- The opening through which a drone's 10 L spray tank is filled.
- All heights are from the neck's mouth, z = 0, up positive.
- Tank: rotomoulded HDPE, 3 mm wall, with a flat round seat 67 mm across at z = -26 and a 57 mm hole in it. The joint must be tight for good.
- Cap: bought, 63 mm thread of 3 mm pitch, reaching down to z = -12. It seals on the mouth.
- Basket sieve: body 51.4 mm, rim 54.6 mm across and 1.2 mm thick; it must hang below the sealing face.
- Outer shell: a 64 mm hole between z = -19 and -16. A foam ring fills the gap under it and needs a flat seat at z = -23.
- Hand-tight loads; pesticides and sun.
- 200 needed a year.

A permanent tight joint to an HDPE tank points to a weld, and HDPE welds reliably only to itself. So the neck is HDPE. At 200 a year I turn it from thick tube, which saves a threaded mould, and its round shape allows spin welding.

A 56.6 mm spigot, 3 mm long, centres it in the tank's hole. A spigot as wide as the hole, 57 mm, could bind there before the flange rubs on its seat, so this one has 0.2 mm all round for the spin. The 76 mm flange, 3 mm thick, covers the 67 mm seat for the weld, and its upper face at z = -23 carries the foam ring.

The 63 mm thread is 14 mm long, 2 mm more than the cap uses, with a 2 mm chamfer at the mouth. It passes the shell's hole with 0.5 mm all round. Below it the neck narrows to 59 mm, which gives the threading tool its run-out and the foam ring its place.

The bore is 52 mm. At the mouth a 55 mm step, 1.5 mm deep, takes the sieve's rim below the face, and a 2 mm wide ring remains for the cap's gasket.

CAD program (FreeCAD, mm):

```python
"""Filler neck. z = 0 on its mouth; the spigot centres it on the tank for spin welding."""

import FreeCAD as App
import Part
from FreeCAD import Vector

WALL = 3
FILLER_D = 63
FILLER_THREAD = 14
FILLER_BORE = 52
FILLER_RELIEF = 9
FILLER_RELIEF_D = 59
FILLER_FLANGE_D = 76
FILLER_FLANGE_T = 3
STUB_HOLE = 57
SPIN_PLAY = 0.2  # all round the spigot, so that it spins freely in the tank's hole
SIEVE_SEAT_D, SIEVE_RIM = 55, 1.5  # the sieve hangs below the mouth, on which the cap seals
FILLER_H = FILLER_THREAD + FILLER_RELIEF + FILLER_FLANGE_T


def half_section(points):
    """The outline (radius, height) of a turned piece, to be revolved about Z."""
    corners = [Vector(x, 0, z) for x, z in points]
    return Part.Face(Part.makePolygon(corners + corners[:1]))


r, relief, flange, spigot = FILLER_D / 2, FILLER_RELIEF_D / 2, FILLER_FLANGE_D / 2, STUB_HOLE / 2 - SPIN_PLAY
shoulder = FILLER_FLANGE_T - FILLER_H
neck = half_section([(FILLER_BORE / 2, -SIEVE_RIM), (SIEVE_SEAT_D / 2, -SIEVE_RIM), (SIEVE_SEAT_D / 2, 0), (relief, 0), (r, relief - r), (r, -FILLER_THREAD), (relief, -FILLER_THREAD), (relief, shoulder), (flange, shoulder),
                     (flange, -FILLER_H), (spigot, -FILLER_H), (spigot, -FILLER_H - WALL), (FILLER_BORE / 2, -FILLER_H - WALL)]).revolve(Vector(0, 0, 0), Vector(0, 0, 1), 360)

result = neck
Part.show(result)
```
